- When a pallet truck bumps the plastic side cover of a warehouse robot, this part passes the push into the steel chassis.
- Heights are from the ground, y is outward from the robot's centre line.
- Above: the underside of a 3 mm steel shelf at height 212.
- Outboard: the inner face of a 3 mm steel wall at y 221. The wall starts at height 192 and goes up.
- The cover's inner face is at y 265.5 at height 76 and at y 266.4 at height 92. The cover must touch the part only when it is pushed in by about 1 mm.
- Load: 1 kN inward at about height 84.
- Joined to the chassis for good, before painting.
- 6,000 a year, four in each robot.

The push arrives 128 mm below the shelf and outboard of the wall, so the part is a bracket loaded in bending. A flat plate standing across the robot takes that on edge. It is laser-cut from 8 mm S355, with no folds, and welded to shelf and wall.

From a 22 mm wide root the plate slants down and out to a blunt tip, 16 mm high, at y 264.5. That leaves 1 mm to the cover at the tip's lower corner.

The weakest place is the root at height 192, where the wall begins. There 1,000 N x 108 mm on a section of 22 x 8 mm gives 167 MPa, under half of the steel's yield. In 3 mm sheet the same outline would reach 446 MPa and bend for good.

A 16 mm tab on the top edge enters a slot in the shelf and holds the plate in place for welding.

CAD program (CadQuery, mm):

```python
"""Skirt stay, lying flat: X is the brief's y, Y is the height above the ground, Z is the plate's thickness."""

import cadquery as cq

HALF_W = 288
SLOT_Z0 = 176
T = 3
HEAVY = 8
CORE_Y = HALF_W - 64
SHELF_Z = 212
TAB = (16, 2.5)
STAY_Y = (199, 264.5)
STAY_Z = (76, 92)


def blank_skirt_stay():
    """Takes a knock on the side cover into the chassis."""
    (root, tip), wall = STAY_Y, CORE_Y - T
    return (
        cq.Workplane("XY")
        .polyline([
            (root, SHELF_Z),
            (wall - TAB[0], SHELF_Z),
            (wall - TAB[0], SHELF_Z + TAB[1]),
            (wall, SHELF_Z + TAB[1]),
            (wall, SLOT_Z0 - 10),
            (tip, STAY_Z[1]),
            (tip, STAY_Z[0]),
            (tip - 10, STAY_Z[0]),
            (root, SLOT_Z0 - 16),
        ])
        .close()
    )


result = blank_skirt_stay().extrude(HEAVY)
```
